Design the plate on which a robot arm stands in its stage platform. Measured from the arm's vertical axis at the plate's top face, x forward, three M20 bolts come down through the arm's foot at (221, 0) and (-230, +-182) mm, and two 16 mm locating pins reach 18 mm down at (-165, +-185) mm; the foot's edge lies about 214 mm from the axis at the sides, 248 mm in front and 267 mm behind. Below are two side beams, 40 mm wide with outer faces 650 mm apart, and two 40 mm cross beams centred at x = +-300; neighbouring covers begin at x = -480 and x = 308. A hard stop brings 8,600 N m of tilting and 2,400 N m of slewing; a run into the end stop of the vertical axis brings 7,100 N m of slewing. We need 1,000 a year.

Thread depth sets the thickness. With the foot tipping sideways about its edge, the bolts lie 396, 214 and 32 mm from that edge, so the farthest pulls 8,600 x 0.396 / (0.396² + 0.214² + 0.032²) = 16.7 kN. Tipping backward is a little worse: the front bolt lies 488 mm from the rear edge and the other two 37 mm, so it pulls 8,600 x 0.488 / (0.488² + 2 x 0.037²) = 17.4 kN. A 20 mm plate of S235 gives each M20 a full diameter of thread, tapped right through, so no nuts are needed inside the frame.

Slewing goes to the pins: 2,400 N m over 370 mm is 6.5 kN each, or 23 MPa on 16 x 18 mm of hole wall. The 7,100 N m at the end stop make that 19 kN and 67 MPa, which S235 still bears. Their holes are reamed through, because a laser cut is too rough to locate the arm.

The outline is 780 x 650 mm. It covers both side beams, ends on the middle of the front cross beam and meets the rear cover. It is cut by laser and then drilled, tapped and reamed. The plate weighs 80 kg, which is welcome this low down.

The model, in CadQuery:

```python
"""Deck."""

import cadquery as cq

EDGE_BREAK = 0.25  # on the cut edges of sheets

PLATFORM_WIDTH = 650
DECK_REAR, DECK_FRONT, DECK = -480, 300, 20
ANCHORS = ((221, 0), (-230, 182), (-230, -182))
BASE_PINS = ((-165, -185), (-165, 185))

result = (
    cq.Workplane("XY", origin=(DECK_REAR, 0, -DECK))
    .box(DECK_FRONT - DECK_REAR, PLATFORM_WIDTH, DECK, centered=(False, True, False))
    .faces("|Z")
    .edges()
    .chamfer(EDGE_BREAK)
    .faces(">Z")
    .workplane(origin=(0, 0, 0))
    .pushPoints(ANCHORS)
    .hole(20)
    .faces(">Z")
    .workplane(origin=(0, 0, 0))
    .pushPoints(BASE_PINS)
    .hole(16)
)
```
